A short connector is needed for a toy building set, and does two jobs in a robot: it spaces a forearm guard off its bracket, and it ties three beams together at the collar. In both it takes three parallel split pins at 0, 6 and 12 mm, with 3.88 mm shanks, 4.9 mm collars that enter each face by 0.7 mm, and barbs that either pass right through or catch 5.2 mm below the face where they enter and spread to 4.6 mm; pins may come from either side. Loads are a child's push and pull of up to about 60 N, and each year 120,000 are made, half of them in a second colour.

The pins' length makes the beam 6 mm thick, and I make it 6 mm wide as well, so that it lies flush with the set's other beams whichever way it is turned. With three holes at 6 mm it is 18 mm long.

Each hole is 4 mm, with a 5 mm recess 0.8 mm deep at both ends. One recess takes the collar and the other lets the barbs spread, so a pin works from either face.

The ends are round, with a radius of 3 mm about the last hole, so the beam can be swung on an end pin beside its neighbour. Long edges are rounded by 0.4 mm for small fingers. Injection moulded ABS suits the number and takes both colours in one mould.

The part in OpenSCAD (millimetres):

```openscad
// Beam 3.

$fn = 96;

GRID = 6;
HALF = GRID / 2;
HOLE_D = 4;
STEP_D = 5;
STEP_H = 0.8;
EDGE_R = 0.4;

holes = 3;
last = GRID * (holes - 1);

// A stepped pin hole from z = 0 down.
module pin_hole(length = GRID) {
    translate([0, 0, -length])
        cylinder(d = HOLE_D, h = length);
    for (z = [0, -length])
        translate([0, 0, z])
            cylinder(d = STEP_D, h = 2 * STEP_H, center = true);
}

// A round end with filleted rims.
module bar_end() {
    rotate_extrude()
        intersection() {
            offset(r = EDGE_R)
                square(GRID - 2 * EDGE_R, center = true);
            translate([0, -HALF])
                square([HALF, GRID]);
        }
}

difference() {
    hull()
        for (x = [0, last])
            translate([x, 0, 0])
                bar_end();

    for (k = [0 : holes - 1])
        translate([GRID * k, 0, HALF])
            pin_hole();
}
```
